In the closed electronics bay of a spraying drone, one tray must carry a circuit board, a flight controller and a power module, and hold the cables that come up from the belly; 300 a year. From the middle of four 3.4 mm holes in the floor plate at (±112, ±24), the space runs to x = ±143 and from y = -60 to 33.8, 56 mm high. The 124 × 62 mm board has holes at (±57, ±26), the two units are 42 × 38 mm and sit at x = ±106, the flight controller (at -106) on a self-adhesive damping pad of its own size, 3 mm thick, and six cables of 3.4 to 4 mm rise at x = -44, -12, 0, 12, 28 and 44 through a rubber grommet centred at y = -49, which is 111 × 15 mm over its flange and stands 1.5 mm above the floor. The bay vibrates, and the cables must not tug at their plugs.

The heads of the cable posts overhang the bar that bridges the grommet, and would need a slide in a mould, which 300 a year hardly repay. I print the tray in PA12 powder, which is tough enough for tapping screws.

The plate is 256 × 66 mm and 5 mm deep. A 1.5 mm floor with ribs 1.6 mm thick, about 21 mm apart, makes it stiff without the weight of a solid slab. Eight 7 mm bosses, 9 mm high, have 2.3 mm pilot holes: four for screws from under the floor plate, four for the board, which sits 4 mm above the ribs so its solder side is clear.

Each unit has a closed seat with a 2 mm high rim and 0.4 mm of play, so the power module can be taped down in the right place. The flight controller's pad ends 1 mm above its rim: there the rim places only the pad, and the controller must be stuck on flush with the pad's edges.

In front, four piers stand behind the grommet and carry a bar 3.5 mm above the floor, clear of the rubber. Each cable has its own T-headed post there, and a tie round it takes any pull.

The part in CadQuery (millimetres):

```python
"""Avionics deck. Ribbed tray for hub board, flight controller and power module, with posts that the belly cables are tied to."""

import cadquery as cq

BOTH = (1, -1)
PILOT = 2.3  # for 2.9 mm tapping screws
ROOT_Z = 440
BAY = 56  # between the plates
FLOOR_Z = ROOT_Z - BAY / 2
DECK, DECK_Y, DECK_HEIGHT, DECK_BOSS = (256, 66), 295, 5, 4
DECK_SCREWS = [(i * 112, j * 24) for i in BOTH for j in BOTH]
TIE_BAR_Y, TIE_BAR_Z, TIE_BAR, TIE_PIERS = 248, 418, (108, 4, 5), (-52, -20, 20, 52)
BELLY_LANES, TIE_Z = (44, -44, -12, 0, 12, 28), 424  # a tie post for each cable from the belly
HUB_BOARD_HOLES = [(i * 57, j * 26) for i in BOTH for j in BOTH]
MODULE_X = 106
MODULE = (42, 38, 16)


def slab(xs, ys, zs, radius=0):
    """A block between two x, two y and two z, with its upright edges rounded."""
    block = (
        cq.Workplane("XY")
        .box(xs[1] - xs[0], ys[1] - ys[0], zs[1] - zs[0])
        .translate((sum(xs) / 2, sum(ys) / 2, sum(zs) / 2))
    )
    return block.edges("|Z").fillet(radius) if radius else block


def posts(spots, d, height):
    return cq.Workplane("XY").pushPoints(spots).circle(d / 2).extrude(height)


def span(half):
    return -half, half


y, z, (length, width, height) = TIE_BAR_Y - DECK_Y, TIE_BAR_Z - FLOOR_Z, TIE_BAR
level = (z - height / 2, z + height / 2)

pockets = (
    cq.Workplane("XY", origin=(0, 0, 1.5))
    .rarray(21.2, 21.4, 12, 3)
    .rect(19.6, 19.8)
    .extrude(DECK_HEIGHT)
    .edges("|Z")
    .fillet(2)
)
piece = slab(span(DECK[0] / 2), span(DECK[1] / 2), (0, DECK_HEIGHT), radius=4).cut(pockets)

for x in span(MODULE_X):  # a closed seat with a rim for each unit
    rim, seat = (
        slab(
            (x - MODULE[0] / 2 - grow, x + MODULE[0] / 2 + grow),
            span(MODULE[1] / 2 + grow),
            (bottom, DECK_HEIGHT + 2),
            3 + grow,
        )
        for grow, bottom in ((2, 0), (0.4, DECK_HEIGHT))
    )
    piece = piece.union(rim).cut(seat)

piece = piece.union(slab(span(length / 2), (y, y + width), level))
for x in BELLY_LANES:
    piece = piece.union(slab((x - 2, x + 2), (y, y + width), (z, TIE_Z + 3 - FLOOR_Z)))
    piece = piece.union(slab((x - 4, x + 4), (y, y + width), (TIE_Z + 3 - FLOOR_Z, TIE_Z + 5 - FLOOR_Z)))
for x in TIE_PIERS:
    piece = piece.union(slab((x - 2, x + 2), (y, y + 10), level))
    piece = piece.union(slab((x - 2, x + 2), (y + 9, 1 - DECK[1] / 2), (0, level[1])))

piece = piece.union(posts(HUB_BOARD_HOLES + DECK_SCREWS, 7, DECK_HEIGHT + DECK_BOSS))
piece = piece.cut(posts(HUB_BOARD_HOLES + DECK_SCREWS, PILOT, DECK_HEIGHT + DECK_BOSS))

result = piece
```
